We need a piece that centres a coil bobbin on a winding spindle and drives it by friction; one goes in each end of the bobbin. Bobbin bores run from 18 to 24 mm, and the shortest bobbin is 35 mm long. The spindle is 9.95 mm with an M10 thread on its outer part, and the piece must slide over both by hand.

One of the pair backs onto a 16 mm steel hub, the other onto a 22 mm hand nut. The spindle leaves 127 mm for both pieces and an 80 mm bobbin between hub and nut. Wire tension of 5 N on a 150 mm coil puts 0.375 N m through the pair. The shop is indoors and the spindle lightly oiled. Make 10,000 a year.

A taper from 25 to 17 mm covers every bore with half a millimetre to spare on each side. It is 13 mm long, about 17° to the axis, between a plain 8 mm band at the back and a 2.5 mm nose. That makes 23.5 mm overall. In the smallest bore each cone stands out 19.4 mm, so an 80 mm bobbin takes 119 of the 127 mm. In the largest, the noses meet only below 28 mm.

The back face is flat, because the torque enters there. At a friction of 0.1, as the faces pick up oil from the spindle, and a mean radius of about 6.7 mm, two faces need a clamp force of 280 N for 0.375 N m, which a hand nut gives with about 0.43 N m from the fingers.

The bore is 10.1 mm, to pass the thread. Free-cutting steel suits a piece that is all turning, and both ends of the bobbin use the same one.

CAD program (CadQuery, mm):

```python
"""Cone."""

import cadquery as cq

EDGE = 0.5
CONE_L = 23.5
CONE_D = 25
CONE_TIP = 17
CONE_LANDS = (8, 21)
CONE_BORE = 10.1

r, tip, b = CONE_D / 2, CONE_TIP / 2, CONE_BORE / 2

result = (
    cq.Workplane("XZ")
    .polyline([
        (b, EDGE),
        (b + EDGE, 0),
        (r - EDGE, 0),
        (r, EDGE),
        (r, CONE_LANDS[0]),
        (tip, CONE_LANDS[1]),
        (tip, CONE_L - EDGE),
        (tip - EDGE, CONE_L),
        (b + EDGE, CONE_L),
        (b, CONE_L - EDGE),
    ])
    .close()
    .revolve(360, (0, 0, 0), (0, 1, 0))
)
```
